A latch cam on an oven door hooks behind this part to hold the door shut. It stands out from the cabinet's front, and by it the fitter sets how tightly the door closes.

Measured from the cabinet's front face: a 2 mm frame with a 9 mm hole, then an 8 mm steel post tapped M8. An M8 lock nut, 4 mm thick, sits on the front face. The cam is zinc-plated steel, 4 mm thick, and its bearing face runs 29.6 mm in front of the cabinet. It swings about an axis 34 mm to the side and reaches 27.5 mm from it.

The cam pulls with about 100 N, at one side of the part, and when dry drags sideways with up to 60 N. It slides here at every opening and closing, often without oil. Make 1,000 a year, adjustable from the front with a common tool.

A screw with a wide head is all this needs, turned from bar. I choose C360 brass, nickel plated, because the steel cam rubs on it, often dry. Where the plating wears through, brass still slides on steel without seizing.

The head is 22 mm across, so the cam hooks 4.5 mm behind it, and 5 mm thick. Its edges are chamfered 0.8 mm so that the cam does not catch. A slot 2 mm wide and deep takes a screwdriver from the front.

The shank is 8 mm in diameter and 42 mm long: 29.6 mm to the cabinet, 10 mm through frame and post, and 2.4 mm over. The tip's chamfer takes 0.9 mm of that, so the fitter can screw it out by 1.5 mm and still fill the post's thread.

At the lock nut, the sideways drag on a 25.6 mm lever and the off-centre pull make about 1.8 N·m. On the thread's core that is about 70 MPa, which drawn brass carries with room to spare.

CAD program (FreeCAD, mm):

```python
"""Keeper. Screwed in or out, it sets how tightly the door shuts.

z = 0 is the back of the head, where the cam bears, 29.6 mm in front of the cabinet's face; z points away from the cabinet.
"""

import FreeCAD as App
import Part
from FreeCAD import Vector

KEEPER_HEAD = 22
KEEPER_HEAD_T = 5
KEEPER_L = 42


def turned(profile):
    """A round piece from its half section, as (radius, z)."""
    points = [Vector(r, 0, z) for r, z in profile]
    face = Part.Face(Part.makePolygon(points + points[:1]))
    return face.revolve(Vector(0, 0, 0), Vector(0, 0, 1), 360)


def solid_round(outline):
    return turned([(0, outline[0][1]), *outline, (0, outline[-1][1])])


KEEPER = [(3.1, -KEEPER_L), (4, 0.9 - KEEPER_L), (4, 0), (KEEPER_HEAD / 2 - 0.8, 0), (KEEPER_HEAD / 2, 0.8),
          (KEEPER_HEAD / 2, KEEPER_HEAD_T - 0.8), (KEEPER_HEAD / 2 - 0.8, KEEPER_HEAD_T)]
KEEPER_SLOT = 2

keeper = solid_round(KEEPER)
# the slot runs out past the head at both ends
slot = Part.makeBox(KEEPER_HEAD + 2, KEEPER_SLOT, KEEPER_SLOT + 1,
                    Vector(-KEEPER_HEAD / 2 - 1, -KEEPER_SLOT / 2, KEEPER_HEAD_T - KEEPER_SLOT))

result = keeper.cut(slot)
Part.show(result)
```
